In our resuscitation manikin the airway must be shut while the head lies level and open once it is tilted back. This part does the shutting: it moves with the head and presses on a limp windpipe that lies on the fixed neck link.

Datum: the head's pivot pin; measure neckward and faceward in the level head.
- Fixing face, on the throat: a flat 23 mm wide, 15 mm neckward, from 68 to 118 mm faceward.
- The throat then bends away, with its inner wall on a 17.5 mm radius about a point 32 mm neckward and 68 mm faceward. Stay inside that curve.
- Neck link: 20 mm wide. Its front passes 12 mm from the pin and rises 19° faceward as it runs neckward.
- Windpipe on that front: 13 mm outside, 0.4 mm wall, limp from 55 to 100 mm from the pin.

It should start to open at a few degrees and be clear by 20°. The head tilts 35° back and nods 10° forward. One a manikin, 200 a year.

Pressing a limp tube flat takes little force, but the pad has to follow the link without hard contact, so it is foam. All its work is in one plane. A constant outline, laser cut from 20 mm sheet, is enough and needs no mould. The flattened tube is about 12.6 x π/2 = 20 mm wide, which the thickness just covers.

The fixing edge is 28 mm long between its rounded corners and is glued to the throat's flat. From there the outline curves round inside the bend to a foot that lies almost parallel to the link, 59 to 70 mm from the pin. At rest the foot reaches about 3 mm into the link's surface, and that squeeze shuts the tube. With the head nodded 10° forward it is driven 14 to 15 mm in, so the foam must be a soft one that gives that far.

At this distance each degree of tilt lifts the foot by 1 to 1.2 mm. The squeeze is used up at about 3°. At 17° the near edge has risen 17 mm, which leaves room for the round 13 mm tube. The corners are rounded where they touch it.

CAD program (OpenSCAD, mm):

```openscad
// Tongue, seen from the side: X runs toward the crown, Y toward the face, Z through the sheet. The head's pivot pin lies at X 129.8, Y -34.4.

$fn = 96;

MOUTH_AT = 127.5;
THROAT = [48, 25];
TONGUE = [
    for (z = [52, 83]) [MOUTH_AT - THROAT[1] / 2, z, 2],
    [90, 82, 12], [78, 72, 20], [69, 44, 60], [64, -2, 3], [80, -8, 3], [92, 34, 20]
];  // x, y, radius
TONGUE_T = 20;

function point(corner) = [corner[0], corner[1]];
function unit(v) = v / norm(v);

// The arc that rounds corner p, from the side toward "back" to the side toward "on".
function rounded(p, back, on, radius) =
    let (
        half = acos(back * on) / 2,
        centre = p + unit(back + on) * radius / sin(half),
        start = p + back * radius / tan(half) - centre,
        from = atan2(start[1], start[0]),
        sweep = sign(cross(on, back)) * (180 - 2 * half),
        steps = $fn / 4
    )
    [for (i = [0 : steps])
        let (a = from + sweep * i / steps)
        centre + radius * [cos(a), sin(a)]];

// A face from corners x, y, radius.
module outline(corners) {
    n = len(corners);
    polygon([
        for (k = [0 : n - 1])
            let (
                p = point(corners[k]),
                back = unit(point(corners[(k + n - 1) % n]) - p),
                on = unit(point(corners[(k + 1) % n]) - p)
            )
            each rounded(p, back, on, corners[k][2])
    ]);
}

linear_extrude(height = TONGUE_T)
    outline(TONGUE);
```
